- Upright of a tube rack on a factory cart. Three of them carry the upper shelf, which hangs forward with no posts in front.
- The rack's clamps and accessories fit 28 mm round tube.
- Datum: the floor of the foot socket, which is 90 mm deep with a 28.5 mm bore. A set screw presses 55 mm up.
- The topmost clamp is centred at 1,006.6 mm and grips 42 mm of tube. Others sit lower, at heights that users may change.
- Shelf and load together weigh 180 N. The middle post takes about half, at worst 285 mm in front of its axis. The highest rail that is braced to the front posts is at 626 mm; the shelf's strut joins at 879 mm.
- Indoor use, handled often. 360 a year.

Clamps may be moved to any height, so the post has no holes or shoulders: it is a plain length of tube. I saw it from 6063-T6, 28 mm outside with a 1.5 mm wall, and anodise it so that it stays clean in the hand.

The top clamp needs its full 42 mm of grip, so the tube ends 21 mm above that clamp's centre. That makes it 1,027.6 mm long.

The wall follows from the overhanging shelf. 90 N at 285 mm is 25.7 N m. The tube's section modulus is 785 mm³, so the stress is about 33 MPa, far below what the alloy bears. Stiffness matters more: over the 253 mm between the braced rail and the strut, the post's bending lowers the shelf's front by about 2.4 mm, which nobody will notice.

CAD program (CadQuery, mm):

```python
"""Rear post."""

import math
import cadquery as cq

DECK = 290
HEAVY = 5  # bridges and foot plates
TUBE, TUBE_WALL = 28, 1.5
POST_Y = 195
POST_Z = DECK + HEAVY
CLAMP_RUN = 42
UPPER_SLOPE = 28
UPPER_EDGE = (-60, 1200)  # y and z of the upper tray's front corner
CLIP_RISE = 30


def cos(degrees):
    return math.cos(math.radians(degrees))


def tan(degrees):
    return math.tan(math.radians(degrees))


TOP_RAIL_Z = UPPER_EDGE[1] + (POST_Y - UPPER_EDGE[0]) * tan(UPPER_SLOPE) - CLIP_RISE / cos(UPPER_SLOPE)
length = TOP_RAIL_Z + CLAMP_RUN / 2 - POST_Z

result = (
    cq.Workplane("XY")
    .circle(TUBE / 2)
    .circle(TUBE / 2 - TUBE_WALL)
    .extrude(length)
)
```
